An excavator's 80 mm bucket pin runs through two side plates and ends flush with their outer faces. Something at each end must keep it from wandering out, against a side force of up to 30 kN, and must come off with hand tools when the pin is drawn. At one of the pins a welded ring with a 94 mm bore, 12.7 mm high, surrounds the pin's end; the same piece should fit there. The pins' end faces are free for threads. Mud and rain reach everything. Two pins per machine and twenty machines make eighty pieces a year.

The cap is a plain disc, 92 mm across, screwed to the pin's end. It overlaps the side plate by 6 mm all round the 80 mm hole and still drops into the 94 mm ring with 1 mm to spare.

Three M12 screws on a 22 mm radius hold it. With 30 kN on one cap they see 30,000 / (3 × 84) = 119 MPa, which is light for grade 8.8. At 24 mm thick, the cap takes counterbores 13 mm deep, so the heads lie below the face where nothing knocks them, and 11 mm of steel remains under each.

It is turned from S355 bar, drilled and counterbored on the mill and tumbled. The outer rim has a 3 mm chamfer. I zinc plate it, since paint would come off under the screw heads and at the seating face.

The part in build123d (millimetres):

```python
"""Dipper cap."""

import math
from build123d import *

CLEAR = {3: 3.4, 5: 5.5, 6: 6.6, 8: 9, 10: 11, 12: 13.5, 16: 17.5, 20: 22}
COUNTERBORE = {8: 14, 10: 17.5, 12: 20}
DIPPER_CAP_D = 92
DIPPER_SCREW_R = 22


def polar(radius, angle, centre=(0, 0)):
    return centre[0] + radius * math.cos(math.radians(angle)), centre[1] + radius * math.sin(math.radians(angle))


def ring_of(radius, count, start=0):
    return [polar(radius, start + 360 * k / count) for k in range(count)]


def closed(arcs):
    """A face from corners (start, middle, end); a sharp corner has no middle."""
    edges = []
    for (start, middle, end), following in zip(arcs, arcs[1:] + arcs[:1]):
        if middle is not None:
            edges.append(Edge.make_three_point_arc(start, middle, end))
        if (following[0] - end).length > 1e-6:
            edges.append(Edge.make_line(end, following[0]))
    face = Face(Wire(edges))
    return face if face.normal_at().Z > 0 else -face


def outline(*corners):
    """A polygon through (x, y); a third number rounds that corner."""
    points, arcs = [Vector(c[0], c[1]) for c in corners], []
    for k, (p, c) in enumerate(zip(points, corners)):
        a, b = (points[k - 1] - p).normalized(), (points[(k + 1) % len(points)] - p).normalized()
        r, half = c[2] if len(c) > 2 else 0, math.radians(a.get_angle(b)) / 2
        arcs.append((p + a * (r / math.tan(half)), p + (a + b).normalized() * (r / math.sin(half) - r) if r else None, p + b * (r / math.tan(half))))
    return closed(arcs)


def section(*corners):
    """The half section (r, z) of a turned piece; a third number chamfers that corner."""
    points, cut = [Vector(c[0], c[1]) for c in corners], []
    for k, (p, c) in enumerate(zip(points, corners)):
        cut += [p + (q - p).normalized() * c[2] for q in (points[k - 1], points[(k + 1) % len(points)])] if len(c) > 2 else [p]
    return outline(*((p.X, p.Y) for p in cut))


def turned(*corners):
    with BuildPart() as piece:
        with BuildSketch(Plane.XZ):
            add(section(*corners))
        revolve(axis=Axis.Z)
    return piece.part


with BuildPart() as cap:
    add(turned((0, 0), (DIPPER_CAP_D / 2, 0, 1), (DIPPER_CAP_D / 2, 24, 3), (0, 24)))
    with Locations((0, 0, 24)), Locations(*ring_of(DIPPER_SCREW_R, 3, 30)):
        CounterBoreHole(CLEAR[12] / 2, COUNTERBORE[12] / 2, 13)

result = cap.part
```
